Cover for the right half of an arch over a robot, from near the floor to the middle of the top; 300 a year. Datum: floor level on the robot's axis, x right as seen from the front, y rearward.

Inside its upper part runs a steel bow, 100 mm wide, its outer face at x = 268, its top at z = 1,004 and its end at z = 878. Fixings, all M4: a pillar on the bow, top at (48, 0, 1,019), screwed from above; a screw outward through the bow at y = 0, z = 893; one upward at (266, 0) through a plate whose top is at z = 105. Blocks may be bonded in for the last two.

A diffuser 213 mm wide must tuck inside. The drum beside the leg has a 280 mm radius. A nose cover, up to z = 231, ends just ahead of the leg at y = −111.5. The left half meets this one at x = 0. A display bracket, 60 mm wide and centred there, rises with its cable between y = −74 and −52. Expect knocks, and a 100 N push at 1 m. Keep 50 mm off the floor.

One long, hollow, curved cover at 300 a year suits thermoforming: 3 mm ABS sheet over a single tool. The bow carries the push, so the cover needs only to keep its own shape.

Its section is a band 220 mm wide, crowned by 14 mm, with 12 mm rims turned inward. Crown and rims stiffen the sheet, and the rims hide the diffuser's edges. Along the leg they have 3° of draft, and the outer edges 6 mm rounds. The rims stop at x = 260, just outside the drum.

The crown brings the inside to z = 1,019 at the middle, where it rests on the pillar; a 4.5 mm hole takes that screw. The inside of the leg lies at x = 283, which leaves 15 mm beside the bow for a bonded block.

The leg ends at z = 72. Its foot is trimmed at 4°, square to the tool. On this the leg lies flat and the top stands upright, and the tool is tipped by 4° to free the top. That leaves the rims across the top only 0.2° of draft (sin 3° × sin 4° = 0.0037), while the ABS shrinks onto them by some 0.7 mm a side. The tool's sides there must therefore be loose pieces that draw in by 2 mm before the cover is lifted off. The seam end stops 0.3 mm short of the middle, and a notch 33 mm long and 22 mm wide passes the bracket.

The model, in CadQuery:

```python
"""Right arch."""

import math
import cadquery as cq

WALL = 3
ARCH_X, ARCH_FOOT, ARCH_TOP, ARCH_Y, SHOULDER_R, CROWN, RIM, RIM_R, RIM_DRAFT = 272, 72, 1008, 110, 96, 14, 12, 6, 3
SHOULDER_X, SHOULDER_Z = ARCH_X - SHOULDER_R, ARCH_TOP - SHOULDER_R
ARCH_SEAM, ARCH_TILT = 0.3, 4  # the halves meet under the display, and the feet are trimmed square to the tipped tool
NECK_X, NECK_Y, NECK_W = 33, -63, 22  # notch for the display's bracket and cable
CROWN_SCREW_X = 48
CLEAR = {3: 3.4, 4: 4.5, 5: 5.5, 6: 6.6, 8: 9, 10: 11}


def sin(angle):
    return math.sin(math.radians(angle))


def cos(angle):
    return math.cos(math.radians(angle))


def tan(angle):
    return math.tan(math.radians(angle))


def along_arch(section, z0, x1):
    """A section (n, y) carried up the right leg from z0, over the shoulder and in to x1."""
    foot = cq.Workplane("XY", origin=(ARCH_X, 0, SHOULDER_Z)).placeSketch(section)
    shoulder = foot.revolve(90, (-SHOULDER_R, 0), (-SHOULDER_R, -1))
    leg = foot.extrude(z0 - SHOULDER_Z)
    top = cq.Workplane("ZY", origin=(SHOULDER_X, 0, ARCH_TOP)).placeSketch(section).extrude(SHOULDER_X - x1)
    return shoulder.union(leg).union(top)


def arch_section():
    """The crowned band with its two rims, WALL thick."""
    deep = 2 * RIM
    outline = (
        cq.Workplane("XY")
        .moveTo(0, ARCH_Y)
        .lineTo(-deep, ARCH_Y + deep * tan(RIM_DRAFT))
        .lineTo(-deep, -ARCH_Y - deep * tan(RIM_DRAFT))
        .lineTo(0, -ARCH_Y)
        .threePointArc((CROWN, 0), (0, ARCH_Y))
        .close()
        .val()
    )
    outline = outline.fillet2D(RIM_R, [v for v in outline.Vertices() if v.X > -RIM])
    return (
        cq.Sketch()
        .face(outline)
        .face(outline.offset2D(-WALL)[0], mode="s")
        .push([(-RIM - deep / 2, 0)])
        .rect(deep, 3 * ARCH_Y, mode="s")
        .reset()
    )


side = 1

# the leg starts below the foot, to be trimmed
shell = along_arch(arch_section(), ARCH_FOOT - RIM, ARCH_SEAM)
foot_plane = cq.Plane(
    origin=(ARCH_X - RIM, 0, ARCH_FOOT),
    xDir=(cos(ARCH_TILT), 0, sin(ARCH_TILT)),
    normal=(-sin(ARCH_TILT), 0, cos(ARCH_TILT)),
)
trim = cq.Workplane(foot_plane).rect(8 * RIM, 3 * ARCH_Y).extrude(-2 * RIM)
neck = cq.Workplane("XY").box(2 * NECK_X, NECK_W, 2 * CROWN).translate((0, side * NECK_Y, ARCH_TOP))
screw = (
    cq.Workplane("XY", origin=(CROWN_SCREW_X, 0, ARCH_TOP + CROWN))
    .circle(CLEAR[4] / 2)
    .extrude(2 * WALL, both=True)
)

result = shell.cut(trim).cut(neck).cut(screw)
```
